- Runs in a slot as a door opens, gives the friction that holds the door, and stops it at the slot's end.
- Datum: underside of the stay's arm. An M6 × 12 screw comes down through the 3 mm arm into this part.
- The track is painted steel 1.6 thick, its upper face 5.5 below the datum. The slot is 12 wide before painting, with a 19 mm round entry at one end.
- Between arm and track sit a spring and a nylon washer, both with 13 mm bores. The spring lifts the arm with 70 N, and this part must pass that on to the track's underside.
- Travel 400. At the stop, 325 N sideways from the arm.
- 1,000 a year, no lubrication to rely on.

The shape is a headed bush: a neck through the slot, and a head that the spring draws up against the track. I turn it from C360 brass, which slides on painted steel without rusting and taps easily.

The neck is 11.4, which leaves 0.6 in the slot, less the paint. It is 7.1 long, exactly the 5.5 of washer and spring plus the track's 1.6. The head is 18 × 2.5: it passes the 19 mm entry, and overlaps the slot by 3 on each side.

At the stop, the arm pulls about 7 above the track. The neck with its M6 bore then sees some 17 MPa, which is little for brass.

The thread runs right through, so there is no blind hole to clear, and the screw gets 9 of its length. The rims of both end faces are broken by 0.3.

The part in FreeCAD (millimetres):

```python
"""Stay slider. A headed bush under the arm; its neck runs in the track's slot, and the spring draws its head against the track."""

import FreeCAD as App
import Part
from FreeCAD import Vector

SHEET = 1.6
STAY_SLOT, SLIDER_PLAY = 12, 0.6  # with room for the powder coat
SLIDER_D, SLIDER_NECK = 18, STAY_SLOT - SLIDER_PLAY
SLIDER_HEAD = 2.5
FRICTION_WASHER = (13, 24, 2.5)  # nylon; the track is pinched between it and the slider's head
STAY_SPRING = (13, 18, 3)  # bore, outside and fitted height
STAY_LIFT = FRICTION_WASHER[2] + STAY_SPRING[2]
SLIDER_SHANK = STAY_LIFT + SHEET
SCREW = 6
EDGE_BREAK = 0.3  # at the mouths of holes and on turned edges

bottom = -SLIDER_SHANK - SLIDER_HEAD

neck = Part.makeCylinder(SLIDER_NECK / 2, SLIDER_SHANK, Vector(0, 0, -SLIDER_SHANK))
head = Part.makeCylinder(SLIDER_D / 2, SLIDER_HEAD, Vector(0, 0, bottom))
hole = Part.makeCylinder(SCREW / 2, -bottom + 2, Vector(0, 0, bottom - 1))
slider = neck.fuse(head).cut(hole).removeSplitter()

ends = [e for e in slider.Edges
        if min(abs(e.CenterOfMass.z), abs(e.CenterOfMass.z - bottom)) < 0.01]
slider = slider.makeChamfer(EDGE_BREAK, ends)

result = slider
Part.show(result)
```
